This open cup feeds a touch-up spray gun by gravity and must hold at least 150 ml of thinned paint. Its outlet is the elbow below it, whose 8 mm spigot, with a flat 3.3 mm from the axis, comes up through the cup's floor and is swaged over inside to 10 mm; outside, the elbow's neck is 13.7 mm wide at the floor and flares outward in an 8 mm radius that the cup should continue flush. A screw lid, 58.7 mm inside, has three lugs 0.7 mm high on a 6 mm lead, reaches 3.5 mm below the rim and presses a gasket, 52 to 58 mm across, on it. The cup's axis stands 40 mm from the gun's middle plane, and it swings, about an axis 8.8 mm below its floor, past a pin end 34 mm from that axis and 9.2 mm out from the plane. Expect bench knocks and daily thinners; 20,000 a year.

A thin, round, seamless vessel is a deep-drawn part. I take 3003 aluminium, which resists thinners; it is drawn soft, work-hardens to about H14, and is polished. The wall is 1.2 mm, because the floor round the elbow takes the knocks.

The body is 55 mm across at the dome and widens to 57 mm at the mouth, 88 mm high. Inside, the dome holds 38 ml and the wall, without its bead, 136, so at least 174 ml to the brim. The round bottom draws well and leads the paint to the outlet, though a trace stays round the swaged rim, and it runs into the elbow's neck in one arc.

The floor's hole has a flat to match the spigot, so twisting the lid cannot turn the cup on its elbow.

Three thread ridges, 0.7 mm high, are rolled out of the wall and show as grooves inside. Below them a rolled bead, 1.3 mm high, stiffens the mouth. At the bead the cup is 59.6 mm across. Lower down, where it swings past the pin end, it is 55 mm at most and clears it by 3 mm.

The model, in CadQuery:

```python
"""Cup, mouth up. Heights are measured from the axis it swings about, 8.8 mm below its floor."""

import cadquery as cq
import math

NECK_D = 10.6
NECK_R = 8
SWAGE_D = 8
SWAGE_FLAT = 3.3
CUP_D, CUP_MOUTH_D, CUP_DOME_Z, CUP_RIM = 55, 57, 37, 97
CUP_FLOOR = 8.8  # the flush seam of elbow and cup
COVE = cq.Vector(NECK_D / 2 + NECK_R, CUP_DOME_Z - ((CUP_D / 2 + NECK_R)**2 - (NECK_D / 2 + NECK_R)**2)**0.5)  # centre of the one arc from the neck's waist into the dome
CUP_T = 1.2  # its floor takes knocks round the elbow
BEAD_Z, BEAD_W, BEAD_H = 89.5, 6.6, 1.3
LID_STARTS, LID_LEAD, RIDGE_H, RIDGE_ROOT, RIDGE_CREST = 3, 6, 0.7, 1.4, 0.4  # the lid's thread
RIDGE_Z = 94.4
RIDGE_ARC = 96


def on_cove(z, inset=0):
    """Radius and height of the neck's arc, or of one inset from it."""
    return COVE.x - ((NECK_R + inset)**2 - (z - COVE.y)**2)**0.5, z


def ridges(r, way, z, arc, start=0):
    """The starts of the lid's thread, rising from height z and angle start. They stand on radius r, outward (way 1) or inward (-1)."""
    root, crest = RIDGE_ROOT / 2, RIDGE_CREST / 2
    helix = cq.Wire.makeHelix(LID_LEAD, LID_LEAD * arc / 360, r, cq.Vector(0, 0, z))
    ridge = (
        cq.Workplane("XZ")
        .polyline([(r - 0.2 * way, z - root), (r, z - root), (r + RIDGE_H * way, z - crest),
                   (r + RIDGE_H * way, z + crest), (r, z + root), (r - 0.2 * way, z + root)])
        .close()
        .sweep(helix, isFrenet=True)
    )
    return [ridge.rotate((0, 0, 0), (0, 0, 1), start + 360 * k / LID_STARTS) for k in range(LID_STARTS)]


def cup_form(inset):
    """The solid within the cup's outer skin, or within a skin inset from it. Its dome draws in to a short neck; the bead is rolled in."""
    r, mouth, floor = CUP_D / 2 - inset, CUP_MOUTH_D / 2 - inset, CUP_FLOOR + inset
    dome = cq.Vector(0, CUP_DOME_Z)
    edge, flare = on_cove(floor, inset), dome + (COVE - dome).normalized() * r
    low, high = (mouth, BEAD_Z - BEAD_W / 2), (mouth, BEAD_Z + BEAD_W / 2)
    return (
        cq.Workplane("XZ")
        .moveTo(0, CUP_RIM)
        .lineTo(0, floor)
        .lineTo(*edge)
        .threePointArc(on_cove((floor + flare.y) / 2, inset), flare)
        .threePointArc((r * math.sin(math.pi / 4), CUP_DOME_Z - r * math.cos(math.pi / 4)), (r, CUP_DOME_Z))
        .lineTo(*low)
        .threePointArc((mouth + BEAD_H, BEAD_Z), high)
        .lineTo(mouth, CUP_RIM)
        .close()
        .revolve(360, (0, 0, 0), (0, 1, 0))
    )


def cup_hole():
    half = ((SWAGE_D / 2)**2 - SWAGE_FLAT**2)**0.5
    return (
        cq.Workplane("XY")
        .moveTo(-half, -SWAGE_FLAT)
        .threePointArc((0, SWAGE_D / 2), (half, -SWAGE_FLAT))
        .close()
    )


cup = cup_form(0).cut(cup_form(CUP_T)).cut(cup_hole().extrude(CUP_DOME_Z))
for ridge in ridges(CUP_MOUTH_D / 2, 1, RIDGE_Z, RIDGE_ARC):
    cup = cup.union(ridge)
for ridge in ridges(CUP_MOUTH_D / 2 - CUP_T, 1, RIDGE_Z, RIDGE_ARC):
    cup = cup.cut(ridge)  # the thread is rolled out of the wall

result = cup
```
